Before spraying, trapped air is let out of each nozzle through a small side port, which this part opens and shuts by hand. Distances are from the nozzle's upright axis, outward along the port. The port is 3.2 mm wide and opens on a flat seat at 7 mm. The bore beyond is 7 mm wide to 10 mm, then threaded M8 x 1 to 17 mm, then a clear mouth, 8.8 mm widening to 9.2 mm, up to the fitting's 14 mm round end face at 20 mm. The fitting is acetal. Air leaves through a side hole at 9 mm. An O-ring, 2.5 x 2 mm, has to seal on the seat against 4 bar without being crushed by a strong hand. Liquids are crop chemicals; gloves are worn. The order is 12,000 a year.

The O-ring needs a fixed squeeze however hard the user turns, so the knob stops on the fitting and not on the rubber. Crossed ribs inside it meet the end face at 20 mm. At that point the shoulder behind the O-ring is 1.6 mm from the seat, and the 2 mm cord is squeezed by a fifth. A 2.8 mm pilot holds the ring on the nose.

Acetal resists water and most crop sprays, but strong acids and chlorine bleach attack it, so the nozzles must not be rinsed with either. On the fitting's acetal thread it would wear in steady running, but a few slow turns by hand do little harm. The knob is injection moulded, and the M8 x 1 thread, from 11.2 to 18 mm, is cut afterwards. At 4 bar the force on a 6.5 mm sealing circle is 0.4 x 33 = 13 N, little for this thread.

The grip is a hollow cap with eight outer ribs, 30 mm across, for gloved fingers. A 3.4 mm core runs down the stem from outside and keeps its wall to 2.3 mm. It runs on to 10.5 mm, which leaves 1.9 mm behind the O-ring's shoulder. A core that stopped at 13 mm would leave 4.4 mm of solid plastic there, 6 to 8 mm thick, which can sink or hold a void.

CAD program (CadQuery, mm):

```python
"""Bleed knob. The O-ring on its nose shuts the port in the nozzle body; its ribs stop on the body at a squeeze of a fifth."""

import math
import cadquery as cq

DRAFT = math.tan(math.radians(1.2))  # moulded walls
BORE_DRAFT = math.tan(math.radians(0.55))  # crossed ribs
VALVE_SEAT = 7
VALVE_FACE = 20
VALVE_THREAD = 8
VALVE_PILOT, VALVE_SEAL = 2.8, 1.6  # for an O-ring 2.5 x 2
KNOB_D, KNOB_FROM, KNOB_TO, KNOB_THREAD = 30, 21, 42, (11.2, 18)


def turned(profile):
    """Revolves (diameter, height) points about the Z axis."""
    points = [(d / 2, z) for d, z in profile]
    return cq.Workplane("XZ").polyline(points).close().revolve(360, (0, 0, 0), (0, 1, 0))


knob = (
    turned([(0, KNOB_FROM), (KNOB_D - 3, KNOB_FROM), (KNOB_D - 3.8, KNOB_TO - 7), (15, KNOB_TO), (0, KNOB_TO)])
    .edges("%CIRCLE").edges(">>Z[1]").fillet(6)
)

# grip ribs
grip_height = KNOB_TO - 9 - KNOB_FROM
inset = DRAFT * grip_height
grip_foot = cq.Sketch().rect(3.2, 4).vertices().fillet(1)
grip_top = cq.Sketch().rect(3.2 - 2 * inset, 4 - 2 * inset).vertices().fillet(1 - inset)
grip = (
    cq.Workplane("XY")
    .placeSketch(
        grip_foot.moved(cq.Location(cq.Vector(0, 0, KNOB_FROM))),
        grip_top.moved(cq.Location(cq.Vector(0, 0, KNOB_FROM + grip_height))),
    )
    .loft(ruled=True)
    .val()
)
grips = cq.Workplane("XY").polarArray(KNOB_D / 2 - 1.6, 0, 360, 8).eachpoint(lambda loc: grip.moved(loc))
knob = knob.union(grips)

# hollow
knob = knob.cut(
    turned([(0, KNOB_FROM), (KNOB_D - 7, KNOB_FROM), (KNOB_D - 7.8, KNOB_TO - 8), (14, KNOB_TO - 2), (0, KNOB_TO - 2)])
)

# stem
knob = knob.union(
    turned([
        (0, VALVE_SEAT - 1), (VALVE_PILOT - 0.6, VALVE_SEAT - 1), (VALVE_PILOT, VALVE_SEAT), (VALVE_PILOT, VALVE_SEAT + VALVE_SEAL),
        (6, VALVE_SEAT + VALVE_SEAL), (6.2, VALVE_SEAT + 3.4),
        (VALVE_THREAD, KNOB_THREAD[0]), (VALVE_THREAD, KNOB_THREAD[1]), (VALVE_THREAD + 0.2, KNOB_THREAD[1] + 1.5),
        (VALVE_THREAD + 0.8, KNOB_TO - 1), (0, KNOB_TO - 1),
    ])
)

# crossed ribs
rib_height = KNOB_TO - 1 - VALVE_FACE
growth = 2 * BORE_DRAFT * rib_height
rib = (
    cq.Workplane("XY", origin=(0, 0, VALVE_FACE))
    .rect(13.4, 2)
    .workplane(offset=rib_height)
    .rect(13.4 + growth, 2 + growth)
    .loft(ruled=True)
)
knob = knob.union(rib).union(rib.rotate((0, 0, 0), (0, 0, 1), 90))

# bore
bore_from = VALVE_SEAT + 3.5  # leaves 1.9 behind the O-ring's shoulder
bore_top = 3.4 + 2 * 0.7 * DRAFT * (KNOB_TO - bore_from)
knob = knob.cut(turned([(0, bore_from), (3.4, bore_from), (bore_top, KNOB_TO), (0, KNOB_TO)]))

result = knob
```
